Thirteen cables enter the base of an industrial robot through a split rubber gland, which needs a 3 mm wall and a 56 mm hole with two flats 52 mm apart. This part holds the gland 90 mm behind the connector plate, on two M4 spacers that stand 55.5 mm to either side of the gland's axis. On the side toward the connector plate it carries an earth bar, whose two M4 screws are 54 mm apart on a line 41 mm from that axis. Its other side presses a foam ring, 60 mm inside and 72 mm outside, against a bulkhead. It comes out with the connector plate through an opening of 196 x 80 mm. Expect tugs on the cables and dry dust; 300 a year.

A flat plate does all of this, so I laser cut it from 3 mm S235, the wall that the gland needs, then tap it and zinc plate it.

It is 72 mm high, which backs the foam ring over its whole width and still passes the 80 mm opening. At 126 mm long it leaves 5 mm of metal outside each spacer hole. The gland's hole keeps its two flats, so a twisting harness cannot turn the gland, and 8 mm remains above and below it.

The earth bar's screws go into threads in the plate itself. Three millimetres gives M4 just over four turns, enough for a terminal bar, and no loose nuts are needed behind the gland. The corners have an 8 mm radius so that they don't catch leads when the plate is drawn out.

CAD program (FreeCAD, mm):

```python
"""Relief plate."""

import FreeCAD as App
import Part
from FreeCAD import Vector

CLEARANCE = {3: 3.4, 4: 4.5, 5: 5.5, 6: 6.6, 8: 9, 10: 11, 12: 13.5}


def shifted(points, *centres):
    return [(x + u, y + v) for x, y in centres for u, v in points]


RELIEF_SIZE = (126, 72)
RELIEF_THICK = 3
RELIEF_SCREWS = [(-55.5, 0), (55.5, 0)]
GLAND_D = 56
GLAND_FLATS = 52
EARTH_BAR_AT, EARTH_BAR_SCREWS = (41, 0), [(0, -27), (0, 27)]


def block(x0, y0, x1, y1, z0, z1):
    return Part.makeBox(x1 - x0, y1 - y0, z1 - z0, Vector(x0, y0, z0))


def disc(d, *points):
    """Cylinders that reach 1 mm past both faces of the plate."""
    return [Part.makeCylinder(d / 2, RELIEF_THICK + 2, Vector(x, y, -1)) for x, y in points]


def gland_opening():
    """Its two flats keep the gland from turning."""
    flats = block(-GLAND_FLATS / 2, -GLAND_D, GLAND_FLATS / 2, GLAND_D, -1, RELIEF_THICK + 1)
    return disc(GLAND_D, (0, 0))[0].common(flats)


def relief_plate():
    length, width = RELIEF_SIZE
    plate = block(-length / 2, -width / 2, length / 2, width / 2, 0, RELIEF_THICK)
    corners = [e for e in plate.Edges if abs(e.Vertexes[0].Z - e.Vertexes[1].Z) > RELIEF_THICK / 2]
    plate = plate.makeFillet(8, corners)
    cutouts = [gland_opening(), *disc(CLEARANCE[4], *RELIEF_SCREWS)]
    taps = disc(4, *shifted(EARTH_BAR_SCREWS, EARTH_BAR_AT))  # earth bar screws
    return plate.cut(cutouts + taps)


result = relief_plate()
Part.show(result)
```
